The free edge of a rack door needs stiffening, because one latch, up to 75 mm above mid-height, is all that holds it shut. The door is a tray of 1.2 mm steel sheet, 19 mm deep and 1,865.6 mm high inside, and someone may pull 100 N at a corner. Distances run from the inner face of the tray's side flange. The handle's clamp begins at 23.5 mm and its opening in the face at 26.6 mm, the opening reaching 88 mm above and below mid-height. Two 8 mm rubber buffers are stuck to the stiffener's rear side, 7.3 mm from the flange and 700 mm above and below the middle. They press on the cabinet's post, so nothing may stand behind the tray's rear edge. Each cabinet has two doors that take this piece, which makes 6,000 a year.

A Z-shaped strip makes a closed box out of the tray's own edge. Its crown runs level with the tray's rear edge and is stitch welded to the side flange; its foot is spot welded to the face. In 2 mm DC01 the box has a second moment of area of about 7,200 mm⁴, against 1,700 for the bare edge. The pull at the far corner, 1,009 mm from the latch, still moves it about 37 mm, if the rest of the leaf lends no stiffness: 23 mm as that length bends, and 14 mm as the edge tilts on the latch, held only by the buffer 625 mm beyond. At roughly 150 MPa a test must show that it springs back, since DC01 may yield from 140.

The web's centre line stands 16 mm from the flange, which gives the buffers a flat seat. The foot reaches 29 mm. Over 184 mm at mid-height it is cut back by 6 mm, to 23 mm, or it would foul the handle's clamp and opening. The strip is 1,861.6 mm long and ends where the tray's end bends begin. It is laser cut, folded, and coated with the door.

The part in CadQuery (millimetres):

```python
"""Lock stile."""

import cadquery as cq

BEND_R = 2  # inside radius, or the thickness if that is more
UP = (True, True, False)
DOOR_H = 1868
DOOR_D = 19
DOOR_T = 1.2
STILE_T, STILE_FOOT, STILE_CROWN, STILE_NOTCH = 2, 13, 16, (6, 184)  # on the lock side


def bend_r(t):
    return max(BEND_R, t)


def bend(t):
    """How far a square bend reaches in from the outer faces."""
    return bend_r(t) + t


def zed(t, crown, foot, length):
    """It closes a box with the door's edge: the crown's edge, on x = 0, is stitch welded to the flange, and the foot spot welded to the face."""
    low = DOOR_T - DOOR_D
    left, right = -crown - t / 2, -crown + t / 2
    near = cq.selectors.NearestToPointSelector
    return (
        cq.Workplane("XZ")
        .polyline([
            (0, 0),
            (left, 0),
            (left, low + t),
            (-crown - foot, low + t),
            (-crown - foot, low),
            (right, low),
            (right, -t),
            (0, -t),
        ])
        .close()
        .extrude(length / 2, both=True)
        .edges(near((left, 0, 0)) + near((right, 0, low)))
        .fillet(bend(t))
        .edges(near((right, 0, -t)) + near((left, 0, low + t)))
        .fillet(bend_r(t))
    )


stile = zed(STILE_T, STILE_CROWN, STILE_FOOT, DOOR_H - 2 * bend(DOOR_T))
stile = stile.cut(  # the foot is narrower at the handle
    cq.Workplane("XY", origin=(-STILE_CROWN - STILE_FOOT, 0, DOOR_T - DOOR_D))
    .box(2 * STILE_NOTCH[0], STILE_NOTCH[1], STILE_T, centered=UP)
)

result = stile
```
